In a pipe crawler's sealed body, two gearmotors lie end to end and drive bevel pinions. This part supports the free tips of both motor shafts. Origin: the middle axle's centre; x across, y along the body, z up.

- The shaft tips are 8 mm across, at x = 3 on the +y side and x = -3 on the -y side, both at z = 0. They end 7.5 mm from the origin and run in needle bearings 12 mm across and 8 long.
- At peak torque each tip presses with up to 600 N, mostly vertically.
- The floor is at z = -25. It has M4 threads at x = ±6, y = 0, and 4 mm dowels standing 5 mm proud at x = 0, y = ±21.
- Axle tips leave 22 mm of width. The pinions' teeth begin at y = ±15.3 and reach down to about z = -16.
- The motor brackets butt against this part at y = ±26.
- The boards' tray is at z = 25.
- 120 a year.

Both shaft tips need support in a gap only 22 mm wide, so I put both bearings in one column, 21 mm wide and 29 mm long. It stops 0.8 mm short of each pinion's teeth.

The bearing seats are 11.97 mm for a press fit and 8 mm deep, bored from opposite ends because the shafts lie 3 mm either side of the centre. At 600 N the seat sees 600 / (8 × 12) = 6 MPa, so aluminium 6061-T6 is enough. The wall beside a seat is 1.5 mm at its thinnest, and 1 mm at the mouth's lead-in.

Below the pinions the block widens into a 7 mm thick foot that reaches the brackets at ±26 mm. It takes one dowel in a round hole and the other in a slot 4.03 mm wide and 5 mm long. Two round holes could jam on the dowels if their spacing differed. The M4 screws pass down through the column between the two seats.

It is milled from flat bar, with 3.5 mm radii where column meets foot.

CAD program (build123d, mm):

```python
"""Pinion block."""

from functools import cache
from math import atan2, degrees
from build123d import *

LEAD_IN = 0.5
DOWEL_SLOT = (0.03, 1)  # of two dowels, one goes into a round hole and one into a slot that points at it: play across and along
CLEAR = {1.6: 1.8, 2: 2.4, 2.5: 2.9, 3: 3.4, 4: 4.5, 5: 5.5, 6: 6.6, 8: 9}  # ISO 273 medium
CAVITY_FLOOR = -25
MOTOR_X = 3
MOTOR_FACE = 34
BRACKET_T = 8
NEEDLE = (8, 12, 8)
NEEDLE_SEAT = 11.97
BLOCK_W, BLOCK_L, BLOCK_TOP, BLOCK_FOOT = 21, 29, 9, -18
BLOCK_SCREWS, BLOCK_DOWELS = [(i * 6, 0) for i in (-1, 1)], [(0, j * 21) for j in (-1, 1)]
Y = Vector(0, 1, 0)
Z = Vector(0, 0, 1)


def on_z(z, points):
    return [(x, y, z) for x, y in points]


def outline(points, radii=None):
    """A polygon; radii rounds the corners that it lists by number."""
    with BuildSketch() as sketch:
        area = sum(a[0] * b[1] - b[0] * a[1] for a, b in zip(points, [*points[1:], points[0]]))
        Polygon(*(points if area > 0 else points[::-1]), align=None)
        for k, r in (radii or {}).items():
            fillet(sketch.vertices().sort_by_distance((*points[k], 0))[0], r)
    return sketch.sketch


def cutter(*points):
    """What a tool takes out: (d, depth) pairs from the mouth down."""
    loop = [(0, 0, 0), *[(d / 2, 0, -depth) for d, depth in points]]
    return Solid.revolve(Face(Wire.make_polygon(loop + [(0, 0, loop[-1][2])] * (points[-1][0] > 0))), 360, Axis.Z)


def plain(d, depth):
    return cutter((d, 0), (d, depth))


def seat(d, depth, *below):
    """A bore with its lead-in; below: further (d, depth) steps."""
    steps = [(d, depth), *below]
    lower = [p for (_, top), (size, floor) in zip(steps, steps[1:]) for p in ((size, top), (size, floor))]
    return cutter((d + 2 * LEAD_IN, 0), (d, LEAD_IN), (d, depth), *lower)


def facing(way, point):
    return Plane(origin=point, z_dir=way).location


def holes(tool, way, points):
    """Sinks the tool into the face that looks that way, at each point."""
    with Locations(*[facing(way, p) for p in points]):
        add(tool, mode=Mode.SUBTRACT)


def slab(sketch, start, end, plane=Plane.XY, mode=Mode.ADD):
    extrude(plane.offset(start) * sketch, amount=end - start, dir=plane.z_dir, mode=mode)


def key_plan(width, length):
    with BuildSketch() as sketch:
        SlotOverall(length, width)
    return sketch.sketch


def dowel_slot(d, pair):
    """Takes the second of a pair of dowels, and points at the first."""
    (across, along), ((x0, y0), (x, y)) = DOWEL_SLOT, pair
    return Pos(x, y) * Rot(0, 0, degrees(atan2(y - y0, x - x0))) * key_plan(d + across, d + along)


@cache
def make_pinion_block():
    """Stands between the bevel wheels and carries the tips of both gearheads' shafts; the motors' brackets butt on its foot."""
    foot, column = MOTOR_FACE - BRACKET_T, BLOCK_L / 2
    half = [(foot, CAVITY_FLOOR), (foot, BLOCK_FOOT), (column, BLOCK_FOOT), (column, BLOCK_TOP)]
    with BuildPart() as block:
        slab(outline(half + [(-y, z) for y, z in half[::-1]], {2: 3.5, 5: 3.5}), -BLOCK_W / 2, BLOCK_W / 2, Plane.YZ)
        for k in (-1, 1):
            holes(seat(NEEDLE_SEAT, NEEDLE[2]), Y * k, [(k * MOTOR_X, k * column, 0)])
        holes(plain(CLEAR[4], BLOCK_TOP - CAVITY_FLOOR), Z, on_z(BLOCK_TOP, BLOCK_SCREWS))
        holes(plain(4, BLOCK_FOOT - CAVITY_FLOOR), Z, on_z(BLOCK_FOOT, BLOCK_DOWELS[:1]))
        slab(dowel_slot(4, BLOCK_DOWELS), CAVITY_FLOOR, BLOCK_FOOT, mode=Mode.SUBTRACT)
    return block.part


result = make_pinion_block()
```
